Gamma rays must not shine down the rotating tube of a hot-cell manipulator, yet four tie rods and seven wire ropes have to run through it. Take the outer face of the 119 mm steel wall as zero, and the tube's axis as centre. The tube is bored 86.5 from the operator's end to 35 mm, then 85.7. It has countersunk holes for two M4 screws at its lowest line, at 13 and 27 mm.

The 4 mm rods lie 24.25 to each side and 25.6 above and below the axis; they slide lengthwise and rise and fall by 0.3. The ropes, up to 1.6 mm thick, lie 18.3 below the axis and 4.15 apart, centred, and slope by 0.3 over the wall. Their 3.2 mm end studs must pass when a rope is changed. Allow for knocks of 10 g in transport. Yearly need: 60.

The plug should be as much steel as possible, with no more opening than rods and ropes need. It is turned from solid 303 stainless and fills the full 119 mm of the wall, at about 5.3 kg.

A head 86.4 across and 35 long stops on the step in the tube. The body is 85.4, and the head covers the 0.15 mm gap round it. Two M4 threads in the head hold the plug and keep its holes in line with the rods. At 10 g the screws share about 520 N.

The rod holes are 5.5, which leaves 0.75 a side for the rise and fall. The rope holes are 3.3: the 3.2 studs just pass, and 0.85 mm of metal remains between neighbours. All eleven run straight and parallel, so they can be gun-drilled; the thin ones are 36 diameters deep. Chamfered mouths on the cell side lead in rods and ropes.

CAD program (CadQuery, mm):

```python
"""Shield plug. Shuts the through tube against the cell's radiation.

z runs along the tube's axis into the cell, with the wall's outer face at z = 489; y is up.
"""

import math
import cadquery as cq


def sin(angle):
    return math.sin(math.radians(angle))


def cos(angle):
    return math.cos(math.radians(angle))


def polar(radius, angle, about=(0, 0)):
    return about[0] + radius * cos(angle), about[1] + radius * sin(angle)


SHOULDER = {"Master": (-30, -212), "Slave": (912, 0)}
PITCH = {3: 0.5, 4: 0.7, 5: 0.8, 6: 1, 8: 1.25}
TAP_DRILL = {3: 2.5, 4: 3.3, 5: 4.2, 6: 5, 8: 6.8}
LEAD = 0.3  # lead-in chamfer
DRILL_POINT = 0.3  # height of a 118 degree point, times the diameter
LANE = 4.15  # from rope to rope
PULLEY_R = 19
CORNER_PIN = (11, -36)
HEAD_PIN = -43.5  # from the slave shoulder
ARM_W = 38.1
CHAIN_PITCH = 8
TEETH = 20
TOOTH_W = 2.8
CHAIN_R = CHAIN_PITCH / 2 / sin(180 / TEETH)
SPROCKET_L = 6.6
TUBE_CHAIN_Z = ARM_W / 2 + SPROCKET_L - TOOTH_W / 2
FLANGE_X = 481
FLANGE_T = 8
SLEEVE_END = 608
TUBE_BORE = 85.7
PLUG_FROM, PLUG_PLAY = FLANGE_X + FLANGE_T, 0.3  # the plug reaches from one face of the wall to the other
PLUG_SEAT_D, PLUG_STEP, PLUG_SEAT_PLAY = 86.5, PLUG_FROM + 35, 0.1  # for its head, on the operator's side
PLUG_ROD_HOLE, PLUG_ROPE_HOLE = 5.5, 3.3  # they pass a tie rod without its anchor, and a rope with its tensioner's swaged stud
PLUG_SCREWS_X = (502, 516)
PLUG_SCREW_ANGLE = 270


def tangent(a, b):
    """The straight run from one circle (x, y, r) to the next, and its heading. r > 0 is passed anticlockwise, r < 0 clockwise."""
    dx, dy = b[0] - a[0], b[1] - a[1]
    heading = math.degrees(math.atan2(dy, dx) - math.asin((b[2] - a[2]) / math.hypot(dx, dy)))
    return polar(a[2], heading - 90, a), polar(b[2], heading - 90, b), heading


def tapped_hole(d, depth, radius, angle, z, lead=LEAD):
    """What a blind thread takes away from a round piece, with three pitches of tap drill under it."""
    pilot = depth + 3 * PITCH[d]
    drill = TAP_DRILL[d]
    return (
        cq.Workplane("XZ", origin=(radius, 0, z))
        .polyline([
            (0, 0),
            (0, d / 2 + lead),
            (-lead, d / 2),
            (-depth, d / 2),
            (-depth, drill / 2),
            (-pilot, drill / 2),
            (-pilot - DRILL_POINT * drill, 0),
        ])
        .close()
        .revolve(360, (0, 0), (1, 0))
        .rotate((0, 0, 0), (0, 0, 1), angle)
    )


SIDES = (1, -1)
ROPE_RUN = tangent((*CORNER_PIN, -PULLEY_R), (SHOULDER["Slave"][0] + HEAD_PIN, 0, PULLEY_R))  # from the corner pulleys to the head pulleys


def plug_ways():
    """The places of the plug's long holes, by diameter: one for each tie rod and one for each rope."""
    start, _, heading = ROPE_RUN
    rope_y = round(polar(((PLUG_FROM + SLEEVE_END) / 2 - start[0]) / cos(heading), heading, start)[1], 2)
    return {PLUG_ROD_HOLE: [(side * TUBE_CHAIN_Z, run * CHAIN_R) for side in SIDES for run in SIDES],
            PLUG_ROPE_HOLE: [(lane * LANE, rope_y) for lane in range(-3, 4)]}


def plug_blank():
    head, body = (PLUG_SEAT_D - PLUG_SEAT_PLAY) / 2, (TUBE_BORE - PLUG_PLAY) / 2
    return (
        cq.Workplane("XZ")
        .polyline([
            (0, PLUG_FROM),
            (head - 0.5, PLUG_FROM),
            (head, PLUG_FROM + 0.5),
            (head, PLUG_STEP),
            (body, PLUG_STEP),
            (body, SLEEVE_END - 1),
            (body - 1, SLEEVE_END),
            (0, SLEEVE_END),
        ])
        .close()
        .revolve(360, (0, 0), (0, 1))
    )


part = plug_blank()
for d, spots in plug_ways().items():
    part = (
        part.faces(">Z").workplane(origin=(0, 0, SLEEVE_END))
        .pushPoints(spots)
        .cskHole(d, d + 2 * LEAD, 90)
    )
for x in PLUG_SCREWS_X:
    part = part.cut(tapped_hole(4, 10, (PLUG_SEAT_D - PLUG_SEAT_PLAY) / 2, PLUG_SCREW_ANGLE, x))

result = part
```
